Right half of a small indoor tracked robot's body. In mm: X forward from its middle, Y up from the floor, Z out from the centre plane.
1. Left half: meets at Z 0; 2.9 screws from outside at (-5, 27), (14, 27).
2. Flanged bushes, 6 diameter, at (±56.5, 25.2), seats Z 37.5 and 46; 47 mm wheels outside, in a track whose lugs pass the side box at Y 6.2 and 44.2.
3. 2 mm gear pins at (56.5, 50.2), (47.3, 37.1), ending at Z 38.3.
4. Motor plate: seats Z 26 at (37, 22.2), (75.5, 30.2), (39, 51.5).
5. M3 inserts: upright at X ±79, Z 33.5, Y 55; from below at X -42, Z 32.3, Y 12.5.
6. Battery 57 x 46 x 30 at (-42, 27.5), belly opening X -72.8 to -8.5, Z to 23.4 (37.5 within X -42 ±7).
7. Side cover: rim Z 64, catches (±23.5, 27.5).
8. Two 1.8 mm leads, held near X 23.
9. Upper inserts: 25 N or 240 N mm.
10. 5,000 a year.

Nearly every interface points along Z, so the half is moulded in ABS with the mould opening that way. The side wall is 2 mm, the skirt 2.4, and the walls have 0.6 degrees of draft. Two slides do the rest: one from above for the open top and its insert holes, and one from below for the lower insert's hole.

Each axle boss is 10 mm across and runs from wall to outer seat, so one bore of 5.97 mm lines up both bushes. Pressing in a 6 mm bush strains it by 0.5 %, which ABS can hold for years. Cross-shaped stays brace the boss outside.

The gear pins sit in blind sockets that leave 1.2 mm of wall. Bores of 1.97 mm would strain the sockets by 1.5 %, three times as much as the bushes do and too much for ABS to hold for years. So they are 1.99 mm, which brings this to 0.5 %; the motor plate closes over the pins' inner ends and keeps them in. Three posts reach in to the motor plate. The upper inserts get bosses 8 mm wide, tied into wall and end.

Full-height stops with lips hold the battery from above and at both ends. A slotted comb grips the two leads. At Z 0 a tongue 1.5 mm long enters the left half and lines the two up. The side box between the wheels hides the screws.

The model, in CadQuery:

```python
"""Right tub half."""

from math import acos, cos, degrees, hypot, radians, sin, sqrt, tan
import cadquery as cq

DRAFT = 0.6  # on all moulded walls
SLOPE = tan(radians(DRAFT))
SHUT_SLOPE = tan(radians(3.5))  # of the edges along which a mould's cavity shuts on its core
WHEELBASE = 113
TRACK_R = 21.5
BAND = 2.4
TREAD_H = 1.3
AXLE_X, AXLE_H = WHEELBASE / 2, TRACK_R + BAND + TREAD_H
WHEEL_R = 23.5
BUSH_D = 6
BUSH_PRESS = 0.03
PIN_PRESS = 0.01  # a gear pin strains its socket by 0.5 %; the motor plate keeps it in
PLAY = 0.2
ROOT_R, LEAD_IN = 0.7, 0.3  # in the mouldings' inside corners; at the mouths of bores
TUB_L, TUB_OUT, SIDE_WALL, SKIRT_WALL = 171, 39.5, 2, 2.4
TUB_IN = TUB_OUT - SIDE_WALL
CORNER_R, SMALL_ROOT_R = SIDE_WALL / 2, 0.5  # inside corners: of wall and wall; of thin stays and shelves
SEAT_H, KNEE_H, EDGE_R = 55, 19, 0.5
BELLY_H = 8
POST_X, POST_Y = 79, 33.5
RIM_H = SEAT_H + POST_Y * SLOPE
END_X = TUB_L / 2 + TUB_OUT * SLOPE
LEDGE_X, GUSSET_X, GUSSET_Y = 81, 70.5, 23.5
CORNER_HOLE_X, CORNER_HOLE_H, CORNER_HOLE_D = 80.5, 46, 3
LEDGE_HOLE_X, LEDGE_HOLE_Y, LEDGE_HOLE_D, LEDGE_HOLE_DEPTH = 83.3, 4.4, 1.8, 1.2
RIB_T = 1.6
RIBS = [(-51, 25), (-32.5, 23.4), (2.5, 28), (28, 25)]  # place along the tub, inner edge
NOSE_IN, NOSE_LOW, NOSE_HIGH = 22.4, 48, 52.5
LAP_T, LAP_L = 1.1, 1.5
BOSS_D, BOSS_OUT, STAY_R, STAY_T, STAY_H = 10, 46, 15, 1.3, 5
COMB_X, COMB_IN, COMB_H, COMB_TOP, COMB_SLOT, MOTOR_WIRE = 23, 10, 14, 19.5, 1.7, 1.8  # each half grips its own motor's leads
TIES = [(-5, 27), (14, 27)]
TIE_D, WELL_D, WELL_FLOOR, PILOT_L = 9.8, 7, 2, 8
INSERT_D, INSERT_L, INSERT_BOSS, INSERT_BOSS_L = 4, 6, 8, 7  # holes for M3 heat-set inserts, whose knurl is 4.6 across
M3_HOLE = 3.2
BOX_OUT, BOX_TOP, BOX_LOW, BOX_ARCH, BOX_GAP, BOX_CORNER, BOX_WALL = 64, 42.5, 9.8, 1.8, 0.8, 2, 1.5
PANEL_H = 27.5
HOOK_X = 23.5
HOOK_T = 2.4
HOOK_W = 6
BARB_H = 1.3
PRY_W, PRY_DEEP = 8, 1.2  # a notch for a blade under the cover
COARSE = 0.5
MESH_GAP = 0.05
PINION_TEETH = 12
SECOND_TEETH, OUTPUT_TEETH = 52, 48
FIRST_AT = (0, 25)
FIRST_OUT = 34.6
SECOND_OUT = 35.5
END_PLAY = 0.2
PIN_D = 2
PIN_L = 14
PIN_OUT = 38.3
PIN_BOSS_D = 4.6
PLATE_IN = 23
PLATE_T = 3
GUIDE_POSTS, PLATE_POST_D, PLATE_PILOT = [(-19.5, -3), (19, 5)], 5.2, 1.8
TOP_POST = (-17.5, 26.3)
PLATE_POSTS = [*GUIDE_POSTS, TOP_POST]
HOLDER_X = -42
HOLDER_H = 27.5
HOLDER_L = 57
HOLDER_W = 46
HOLDER_T = 30
HOLDER_ROUND, STOP_IN, STOP_LIP, STOP_LIP_IN = 5, 18, 3.5, 14
HATCH_BACK, HATCH_FRONT, HATCH_W, EAR_W, HATCH_SCREW_Y = -30.8, 33.5, 46.8, 14, 32.3
HATCH_H = 8.3
HATCH_T = 2
HATCH_TOP = HOLDER_H - HOLDER_T / 2


def polar(r, angle):
    return r * cos(radians(angle)), r * sin(radians(angle))


def centres(module, teeth):
    return module * (PINION_TEETH + teeth) / 2 + MESH_GAP


LAST_MESH, MID_MESH = centres(COARSE, OUTPUT_TEETH), centres(COARSE, SECOND_TEETH)
SECOND_AT = polar(LAST_MESH, 90 + degrees(acos((LAST_MESH**2 + FIRST_AT[1] ** 2 - MID_MESH**2) / (2 * LAST_MESH * FIRST_AT[1]))))
PLATE_OUT = PLATE_IN + PLATE_T


def discs(places, d, z=0):
    return cq.Workplane("XY", origin=(0, 0, z)).pushPoints(places).circle(d / 2)


def bar(x0, x1, y0, y1, z=0):
    return cq.Workplane("XY", origin=((x0 + x1) / 2, (y0 + y1) / 2, z)).rect(abs(x1 - x0), abs(y1 - y0))


def lead_in(places, d, z, way):
    """The chamfers at the mouths of bores that run from height z along way, 1 or -1."""
    return discs(places, d + 2 * LEAD_IN, z).extrude(way * (LEAD_IN + 0.1), taper=45)


def floor_edges(part, z, on_line):
    """The edges at height z along which on_line(x, y) holds."""
    return part.edges().filter(lambda e: all(abs(p.z - z) < 1e-3 and on_line(p.x, p.y) for p in e.positions((0, 0.5, 1))))


def add_rib(part, x, t, low, top, inner):
    """Add an upright rib, rounded into the wall and the floor."""
    part = part.union(bar(x - t / 2, x + t / 2, low, top, TUB_IN).extrude(inner - TUB_IN, taper=DRAFT))
    return floor_edges(part, TUB_IN, lambda u, v: abs(abs(u - x) - t / 2) < 1e-3).fillet(ROOT_R)


def add_posts(part, places, d, inner):
    """Add round posts, rounded into the wall."""
    part = part.union(discs(places, d, TUB_IN).extrude(inner - TUB_IN, taper=DRAFT))
    return floor_edges(part, TUB_IN, lambda u, v: any(abs(hypot(u - x, v - y) - d / 2) < 1e-3 for x, y in places)).fillet(ROOT_R)


def tub_outline(inset=0):
    knee = inset * tan(radians(22.5))
    foot, end = END_X - (KNEE_H - BELLY_H) - knee, END_X - inset
    low, high = BELLY_H + inset, RIM_H - inset
    return (
        cq.Workplane("XY")
        .polyline([(-foot, low), (foot, low), (end, KNEE_H + knee), (end, high), (-end, high), (-end, KNEE_H + knee)])
        .close()
    )


def tub_room():
    return tub_outline(SKIRT_WALL).extrude(TUB_IN, taper=DRAFT).edges().filter(lambda e: e.Center().z > 1).fillet(CORNER_R)


def mouth():
    edge = [(LEDGE_X + (GUSSET_Y + 2) * SLOPE, -2), (LEDGE_X, GUSSET_Y), (GUSSET_X, TUB_IN)]
    return (
        cq.Workplane("XZ", origin=(0, RIM_H + 1, 0))
        .polyline([*edge, *[(-x, z) for x, z in reversed(edge)]])
        .close()
        .extrude(INSERT_BOSS_L + 2)
    )


def box_outline(inset, z):
    """The side box: straight on top, arched below, hollowed at both ends to clear the wheels."""
    r = WHEEL_R + BOX_GAP + inset
    top, low = BOX_TOP - inset, BOX_LOW + inset
    x_top, x_low = (AXLE_X - sqrt(r**2 - (h - AXLE_H) ** 2) for h in (top, low))
    wire = (
        cq.Workplane("XY", origin=(0, 0, z))
        .moveTo(-x_low, low)
        .threePointArc((0, low + BOX_ARCH), (x_low, low))
        .threePointArc((AXLE_X - r, AXLE_H), (x_top, top))
        .lineTo(-x_top, top)
        .threePointArc((r - AXLE_X, AXLE_H), (-x_low, low))
        .close()
        .val()
    )
    face = cq.Face.makeFromWires(wire)
    return face.fillet2D(max(BOX_CORNER - inset, 0.7), face.Vertices())


def gear_places(places):
    return [(AXLE_X + u, AXLE_H + v) for u, v in places]


def insert_hole(x, y, z, way):
    """The stepped hole for an insert, from its mouth up or down (way: 1 or -1). The pin that forms it begins outside the tub."""
    r, tip, outside_tub, through = INSERT_D / 2, M3_HOLE / 2, BELLY_H - HATCH_TOP - 1, INSERT_BOSS_L + 0.5
    profile = [(0, outside_tub), (r + LEAD_IN, outside_tub), (r + LEAD_IN, 0.1), (r, LEAD_IN + 0.1), (r, INSERT_L), (tip, INSERT_L), (tip, through), (0, through)]
    return (
        cq.Workplane("XY", origin=(x, y, z))
        .polyline([(u, way * v) for u, v in profile])
        .close()
        .revolve(360, (0, 0), (0, 1))
    )


def hatch_edge():
    """One side of the hatch with its ear, along and across the robot, from its back to its front."""
    w, ear = HATCH_W / 2, EAR_W / 2
    lean, ear_lean = w * SHUT_SLOPE, (TUB_IN - w) * SHUT_SLOPE
    return [(HATCH_BACK + lean, w), (-ear, w), (ear_lean - ear, TUB_IN), (ear - ear_lean, TUB_IN), (ear, w), (HATCH_FRONT - lean, w)]


def hatch_opening():
    past = LAP_L + 0.5
    edge = [(HATCH_BACK - past * SHUT_SLOPE, -past), *hatch_edge(), (HATCH_FRONT + past * SHUT_SLOPE, -past)]
    return (
        cq.Workplane("XZ", origin=(0, HATCH_TOP - 0.5, 0))
        .polyline([(HOLDER_X + x, z) for x, z in reversed(edge)])
        .close()
        .extrude(HATCH_TOP)
    )


axles = [(-AXLE_X, AXLE_H), (AXLE_X, AXLE_H)]
box_depth = BOX_OUT - TUB_OUT
foot, rib_top = BELLY_H + 1, SEAT_H - 0.3

# shell, with the lap that lines up the two halves
half = tub_outline().extrude(TUB_OUT, taper=DRAFT).faces(">Z").edges().fillet(EDGE_R)
half = half.union(tub_outline(SKIRT_WALL - LAP_T).extrude(-LAP_L)).cut(tub_outline(SKIRT_WALL).extrude(-LAP_L))
half = half.cut(tub_room())

# bosses for the standoffs' inserts
for end in (-1, 1):
    boss = bar(end * (POST_X - INSERT_BOSS / 2), end * (END_X - 1.5), SEAT_H - INSERT_BOSS_L, SEAT_H - 1, TUB_IN)
    half = half.union(boss.extrude(POST_Y - INSERT_BOSS / 2 - TUB_IN, taper=DRAFT))
    half = floor_edges(half, TUB_IN, lambda x, y: end * x > 0 and abs(y - SEAT_H + INSERT_BOSS_L) < 1e-3).fillet(ROOT_R)

# mouth, which leaves a ledge at each end and a gusset in each corner
half = half.cut(mouth())

# ribs, rounded into the wall and the floor; the first ends in a nose
for x, inner in RIBS:
    half = add_rib(half, x, RIB_T, foot, rib_top, inner)
nose_x, nose_root = RIBS[0]
half = half.union(
    cq.Workplane("YZ", origin=(nose_x, 0, 0))
    .polyline([(NOSE_LOW - nose_root + NOSE_IN, nose_root), (NOSE_LOW, NOSE_IN), (NOSE_LOW + 1, NOSE_IN), (NOSE_HIGH, nose_root)])
    .close()
    .extrude(0.6, both=True)
)

# the hatch's opening, and the boss for its screw on a shelf between two ribs
half = half.cut(hatch_opening())
shelf = HATCH_TOP - (TUB_IN - HATCH_SCREW_Y - INSERT_D / 2) * SLOPE
shelf_top, boss_top = shelf + RIB_T, HATCH_TOP + INSERT_BOSS_L
back, front = RIBS[0][0], RIBS[1][0]
boss_back, boss_front = HOLDER_X - INSERT_BOSS / 2, HOLDER_X + INSERT_BOSS / 2
seat = (
    cq.Sketch()
    .polygon([
        (back, shelf), (front, shelf), (front, shelf_top), (boss_front, shelf_top), (boss_front, boss_top),
        (boss_back, boss_top), (boss_back, shelf_top), (back, shelf_top), (back, shelf),
    ])
    .vertices("not(<X or >X)")
    .fillet(ROOT_R)
)
half = half.union(
    cq.Workplane("XY", origin=(0, 0, TUB_IN)).placeSketch(seat).extrude(HATCH_SCREW_Y - INSERT_BOSS / 2 - TUB_IN, taper=DRAFT)
)
half = floor_edges(half, TUB_IN, lambda x, y: abs(y - boss_top) < 1e-3).fillet(SMALL_ROOT_R)
# a pocket cores out that insert's boss, from behind the idler
pocket_h = HATCH_TOP + INSERT_BOSS_L / 2
half = half.cut(
    bar(HOLDER_X - 2.2, HOLDER_X + 2.2, pocket_h - 1.7, pocket_h + 1.7, TUB_OUT)
    .extrude(HATCH_SCREW_Y + INSERT_BOSS / 2 - TUB_OUT, taper=DRAFT)
)

# a full-height stop at each end of the battery holder, with a lip against which the hatch holds it
lip = HATCH_TOP + HOLDER_T - (TUB_IN - HOLDER_W / 2 + HOLDER_ROUND) * SLOPE
stop_t = RIB_T + 0.2
for end in (-1, 1):
    face = HOLDER_X + end * (HOLDER_L / 2 + PLAY)
    half = add_rib(half, face + end * stop_t / 2, stop_t, HATCH_H + HATCH_T - 0.1, lip + SIDE_WALL, STOP_IN)
    half = half.union(
        bar(face - end * STOP_LIP, face + end * stop_t, lip, lip + SIDE_WALL, TUB_IN).extrude(STOP_LIP_IN - TUB_IN, taper=DRAFT)
    )

# comb that grips this side's two motor leads, filled before the halves are closed
half = add_rib(half, COMB_X, 2, foot, COMB_TOP, COMB_IN)
slot = [(COMB_SLOT, COMB_IN), (COMB_SLOT / 2, COMB_IN + COMB_SLOT / 2), (COMB_SLOT / 2, COMB_IN + 2.7 * MOTOR_WIRE)]
half = half.cut(
    cq.Workplane("YZ", origin=(COMB_X, 0, 0))
    .polyline([*[(COMB_H + h, z) for h, z in slot], *[(COMB_H - h, z) for h, z in reversed(slot)]])
    .close()
    .extrude(2, both=True)
)

# side box, with two windows for the cover's hooks and a notch below to pry it off
half = half.union(cq.Workplane(obj=box_outline(-box_depth * SLOPE, TUB_OUT)).extrude(box_depth, taper=DRAFT))
half = floor_edges(half, TUB_OUT, lambda x, y: abs(x) < 39).fillet(CORNER_R)
box_room = cq.Solid.makeLoft(
    [box_outline(BOX_WALL + box_depth * SLOPE, TUB_OUT).outerWire(), box_outline(BOX_WALL, BOX_OUT).outerWire()], True
)
half = half.cut(cq.Workplane(obj=box_room).faces("<Z").edges().fillet(ROOT_R - 0.1))
for end in (-1, 1):
    half = half.cut(
        bar(end * (HOOK_X - HOOK_T - BARB_H), end * HOOK_X, PANEL_H - HOOK_W / 2, PANEL_H + HOOK_W / 2, TUB_IN).extrude(SIDE_WALL)
    )
half = half.cut(bar(-PRY_W / 2, PRY_W / 2, BOX_LOW, AXLE_H, BOX_OUT).extrude(-PRY_DEEP))

# tubes for the tie screws
half = add_posts(half, TIES, TIE_D, 0)
half = half.cut(discs(TIES, WELL_D, TUB_OUT).extrude(WELL_FLOOR - TUB_OUT, taper=DRAFT))
half = half.cut(discs(TIES, M3_HOLE).extrude(PILOT_L + WELL_FLOOR, taper=DRAFT))

# axle bosses, with stays that lie inside the wheel backs
wall = cq.Workplane("XY", origin=(0, 0, TUB_OUT))
for length, height in ((2 * STAY_R, STAY_T), (STAY_T, 2 * STAY_R)):
    half = half.union(wall.pushPoints(axles).rect(length, height).extrude(STAY_H, taper=DRAFT))
half = half.union(discs(axles, BOSS_D, TUB_OUT).extrude(BOSS_OUT - TUB_OUT, taper=DRAFT))
half = floor_edges(half, TUB_OUT, lambda x, y: hypot(abs(x) - AXLE_X, y - AXLE_H) < STAY_R + 0.1).fillet(SMALL_ROOT_R)
half = half.cut(discs(axles, BUSH_D - BUSH_PRESS, TUB_IN).extrude(BOSS_OUT - TUB_IN))
for z, way in ((TUB_IN, 1), (BOSS_OUT, -1)):
    half = half.cut(lead_in(axles, BUSH_D - BUSH_PRESS, z, way))

# sockets for the gear pins and posts for the motor plate
for place, face in ((FIRST_AT, FIRST_OUT), (SECOND_AT, SECOND_OUT)):
    half = add_posts(half, gear_places([place]), PIN_BOSS_D, face + END_PLAY)
    half = half.cut(lead_in(gear_places([place]), PIN_D - PIN_PRESS, face + END_PLAY, 1))
half = half.cut(discs(gear_places([FIRST_AT, SECOND_AT]), PIN_D - PIN_PRESS, PIN_OUT).extrude(-PIN_L))
half = add_posts(half, gear_places(PLATE_POSTS), PLATE_POST_D, PLATE_OUT)
half = half.cut(discs(gear_places(PLATE_POSTS), PLATE_PILOT, PLATE_OUT).extrude(TUB_IN - PLATE_OUT - 1.3, taper=DRAFT))
half = half.cut(lead_in(gear_places(PLATE_POSTS), PLATE_PILOT, PLATE_OUT, 1))

# holes in the upper corners, the rim and the belly
half = half.cut(discs([(-CORNER_HOLE_X, CORNER_HOLE_H), (CORNER_HOLE_X, CORNER_HOLE_H)], CORNER_HOLE_D, TUB_IN).extrude(SIDE_WALL))
for end in (-1, 1):
    half = half.cut(insert_hole(end * POST_X, SEAT_H, POST_Y, -1))
half = half.cut(
    cq.Workplane("XZ", origin=(0, RIM_H + 1, 0))
    .moveTo(LEDGE_HOLE_X, LEDGE_HOLE_Y)
    .circle(LEDGE_HOLE_D / 2)
    .extrude(LEDGE_HOLE_DEPTH + 1)
)
half = half.cut(insert_hole(HOLDER_X, HATCH_TOP, HATCH_SCREW_Y, 1))

result = half
```
